- Seals the door of an electronics cabinet on a greenhouse robot; the target is IP54.
- Datum: the middle of the cabinet's open front. Its rim is the bare edge of 1.5 mm sheet, 332 mm wide and 448 high over the outside.
- With the door shut, the rim stands 4 mm from the door's inner face. Folds may put this out by 0.6 mm.
- The door's flanges surround the rim: 1.5 mm outside it on the latch side, 4.2 mm on the hinge side, 1 mm at top and bottom.
- The door is opened by hand for service, and the seal travels with it.
- 5 to 45 °C. One a robot, ten robots a year.

A bare sheet edge needs something soft and deep to sink into. I choose closed-cell foam 6 mm thick: the 4 mm gap squeezes it by a third, and with 0.6 mm of fold error it is still squeezed by 1.4 mm.

The frame is 335 x 449 mm outside. Set 0.5 mm toward the hinge, it ends 2 mm outside the rim on the hinge side and 1 mm outside it on the latch side. On the latch side, and at top and bottom, 0.5 mm remains to the door's flanges, which keep the foam from rolling outward. On the hinge side the flange, 4.2 mm from the rim, doesn't hold the foam in, so the foam needs a margin of its own: if it ended flush with the rim, a shift of 0.5 mm toward the latch would take a third of the 1.5 mm rim off it. With 2 mm outside the rim, 1.5 mm is left after such a shift. The cabinet's hinge leaf begins 1.5 mm behind the rim and dents this foam by 0.5 mm, which does no harm.

The rim presses near the outer edge. The rest of the 10 mm strip gives the adhesive enough width to hold on the door. One closed piece has no joint to leak, and its inner corners are rounded to 5 mm against tearing. It is cut from self-adhesive sheet.

The part in FreeCAD (millimetres):

```python
"""Door gasket. The origin is the middle of the face glued to the door, 4 mm in front of the datum and 0.5 mm toward the hinge; z points to the rim."""

import FreeCAD as App
import Part
from FreeCAD import Vector

THIN = 1.5
FOAM, FOAM_SQUEEZE = 6, 2  # free thickness, and how far the rim sinks in
DOOR_Y = -210
DOOR_GAP = 1
CABINET = (332, -DOOR_Y - THIN - FOAM + FOAM_SQUEEZE, 448)
GASKET_W = 10
HINGE_LAP = 2  # foam outside the rim on the hinge side, where no flange holds it


def rounded(width, height, radius, thickness):
    box = Part.makeBox(width, height, thickness, Vector(-width / 2, -height / 2, 0))
    corners = [e for e in box.Edges if e.BoundBox.ZLength > thickness / 2]
    return box.makeFillet(radius, corners)


width = CABINET[0] + DOOR_GAP + HINGE_LAP
height = CABINET[2] + DOOR_GAP
t = FOAM

gasket = rounded(width, height, 2, t)
gasket = gasket.cut(rounded(width - 2 * GASKET_W, height - 2 * GASKET_W, 5, t))

result = gasket
Part.show(result)
```
